- Seals the bolted joints of a vacuum pump's gas pipes.
- The flanges are flat, machined or plain cut, 120 mm across, with four 10 mm holes for M8 bolts on a 100 mm circle. Bores are 50 mm on cast flanges and 53.1 mm on welded ones.
- The pipes' lengths allow for 1.5 mm between tightened faces.
- Inside: damp air and water, from near full vacuum to slightly above atmosphere, barely warm.
- Welded flanges may be slightly out of true.
- Five joints per machine, 750 pieces a year, plus spares.

Flanges that are not quite flat call for something soft, and cool water and air allow plain nitrile rubber. I take 2 mm sheet. Squeezed to the 1.5 mm that the pipes allow, it gives up a quarter of its thickness, enough to follow a welded face.

The ring covers the whole flange, 120 mm across, with the same four 10 mm holes. The bolts then locate it, and it cannot be drawn into the pipe by the vacuum. Between hole and rim 5 mm of rubber is left, so the piece can be handled without tearing.

The bore is 54 mm, a little larger than either pipe, so the free edge does not stand in the gas. From there to the bolt holes is an unbroken band 18 mm wide, which does the sealing. All five joints use the one shape, laser cut from sheet without a die.

The part in OpenSCAD (millimetres):

```openscad
// Pipe gasket.

$fn = 192;

FLANGE_D = 120;
FLANGE_PCD = 100;
FLANGE_HOLE = 10;
GAS_BORE = 50;
GASKET_T = 2;
bore = GAS_BORE + 4;

module ring() {
    linear_extrude(height = GASKET_T)
        difference() {
            circle(d = FLANGE_D);
            circle(d = bore);
            for (a = [45 : 90 : 315])
                rotate(a)
                    translate([FLANGE_PCD / 2, 0])
                        circle(d = FLANGE_HOLE);
        }
}

ring();
```
